A washing drone has a spray lance whose outer tube, 22 × 19 mm carbon and 966 mm long, can't hold pressure. Please design the water line inside it; we need 400 a year.

At each end of the tube sits a metal end piece that reaches 30 mm inside. It has an M12 × 1 internal thread, 16 mm deep from its inner end, and a 7 mm waterway. Measured from the tube's ends, your part should end 16 mm inside, so that the thread engages over 14 mm. Screwed up, it also pulls the two end pieces against the tube. Anaerobic thread sealant makes both joints tight.

The water is at 100 bar and 12 L/min, and each lance is proof-tested at 200 bar. Some cleaning agents go through it. Air from -10 to 40 °C.

At 200 bar, seamless tube with a thread cut on each end is the simplest line that is safe, with no weld or crimp. I take 316 for the cleaning agents. The tube passes through the lathe's spindle, is faced to 966 - 32 = 934 mm and threaded M12 × 1 over 16 mm at both ends.

The outside is 12 mm, to suit the threads. The wall is 2.5, which gives a 7 mm bore like the end pieces' waterway; 12 L/min runs at 5 m/s. The thread's root leaves 1.9 mm of wall, and there the proof test makes 49 MPa. The pressure also stretches the pipe with 20 MPa × 38.5 mm² = 770 N. The threads carry more, because water also stands behind the pipe's end faces and pushes the end pieces off over the full 12 mm: 20 MPa × 113 mm² = 2260 N. Over 14 mm of thread that is about 9 MPa of shear, which they hold easily. A 2 mm wall would save about 90 g and still leave 1.4 mm under the thread, at 69 MPa in the proof test. I keep 2.5 for the even bore and for the margin at the thread, which also takes the pull of screwing up.

CAD program (FreeCAD, mm):

```python
"""Lance pipe, along z; z = 0 is its own end, 16 mm inside the outer tube's end."""

import FreeCAD as App
import Part
from FreeCAD import Vector

LANCE_FRONT = -566
LANCE_BACK = 400
PIPE_D = 12
PIPE_WALL = 2.5
PIPE_SETBACK = 16
PIPE_L = LANCE_BACK - LANCE_FRONT - 2 * PIPE_SETBACK

bore = PIPE_D - 2 * PIPE_WALL

pipe = Part.makeCylinder(PIPE_D / 2, PIPE_L)
result = pipe.cut(Part.makeCylinder(bore / 2, PIPE_L))
Part.show(result)
```
